- Joins a gearmotor, a wheel axle and the chassis plate above, on a 38 kg indoor robot. 80 a year.
- Datum: the wheel axis where it meets the motor's mounting face; z runs outward to the wheel.
- Motor at z = 0: 49 mm square flange, four M4 screws on a 40 mm square, pilot 27.94 mm across and 2 mm long.
- Coupling, 25 mm across, from z = 3.5 to 25.5. Its clamp screws, near z = 14, are tightened from below after assembly.
- Two ball bearings, 12 × 28 × 8 mm, at z = 28 to 36 and 42 to 50.
- Chassis plate 25 mm above the axis; four M5 screws from above, 19 mm to either side, at z = 22 and 42.
- The wheel turns beyond z = 54. Stay within 38 mm below the axis.
- Load: up to 190 N upward at z = 81; 4 N m peak drive torque.

Motor, coupling and both bearings share one axis, so one straight bore should serve them all. I mill the block from 50 mm square 6061 bar, 50 mm long, and bore it 28.02 mm right through in one set-up. The motor's pilot centres in the same bore, and the coupling turns in it with 1.5 mm to spare.

Two snap-ring grooves between the bearings give each outer ring a stop without a shoulder, which would break the through bore. Lead-ins of 0.4 mm help the bearings in.

Threads are M4 for the motor and M5, 12 mm deep, for the plate. The wheel load levers the block about the plate's edge near z = 49: 190 × 32/27 = 225 N on the inner pair of screws, which is little. The bore leaves 11 mm of wall at the sides.

An 18 mm hole from below, at z = 14, lets a key reach the coupling's screws.

CAD program (CadQuery, mm):

```python
"""Wheel block."""

import cadquery as cq

PITCH = {2: 0.4, 3: 0.5, 4: 0.7, 5: 0.8, 6: 1}
THREAD_DEEP = {3: 8, 4: 10, 5: 12, 6: 14}
LEAD_IN = 0.4
SLIP = 0.02  # over size for H7 bearing bores
BLOCK = 50
ACCESS_D = 18
ACCESS_AT = 14
BLOCK_SCREWS = [(y, z) for y in (-19, 19) for z in (22, 42)]
MOTOR_HOLES = 40
AXLE_COLLAR = 28
B6001 = (12, 28, 8, 17.1)
RING_GROOVE = 1.3
RING_D = {28: 29.4, 32: 33.7}


def grid_of(a, b):
    return [(i * a / 2, j * b / 2) for i in (-1, 1) for j in (-1, 1)]


def tapped(body, face, spots, m):
    """Blind threads, with the tap drill three pitches deeper."""
    depth = THREAD_DEEP[m]
    body = body.copyWorkplane(face).pushPoints(spots).hole(m, depth)
    return body.copyWorkplane(face).pushPoints(spots).hole(m - PITCH[m], depth + 3 * PITCH[m])


def ring_grooves(bearing, start, long):
    """Where the two snap ring grooves of a bearing pair begin."""
    return start + bearing[2], start + long - bearing[2] - RING_GROOVE


def led_in_bore(d, long):
    r = d / 2
    return (
        cq.Workplane("XZ")
        .polyline([(0, 0), (r + LEAD_IN, 0), (r, LEAD_IN), (r, long - LEAD_IN), (r + LEAD_IN, long), (0, long)])
        .close()
        .revolve(360, (0, 0), (0, 1))
    )


def bearing_bore(bearing, start, long, over):
    """One bore for both bearings, with lead-ins and snap ring grooves."""
    bore = led_in_bore(bearing[1] + over, start + long)
    for z in ring_grooves(bearing, start, long):
        bore = bore.union(cq.Workplane("XY", origin=(0, 0, z)).circle(RING_D[bearing[1]] / 2).extrude(RING_GROOVE))
    return bore


block = cq.Workplane("XY").rect(BLOCK, BLOCK).extrude(BLOCK)
block = block.cut(bearing_bore(B6001, AXLE_COLLAR, BLOCK - AXLE_COLLAR, SLIP))
block = tapped(block, cq.Workplane("YX"), grid_of(MOTOR_HOLES, MOTOR_HOLES), 4)
block = tapped(block, cq.Workplane("YZ", origin=(BLOCK / 2, 0, 0)), BLOCK_SCREWS, 5)

# way in to the coupling's clamp screws
access = cq.Workplane("YZ", origin=(-BLOCK / 2, 0, ACCESS_AT)).circle(ACCESS_D / 2).extrude(BLOCK / 2)
block = block.cut(access)

result = block
```
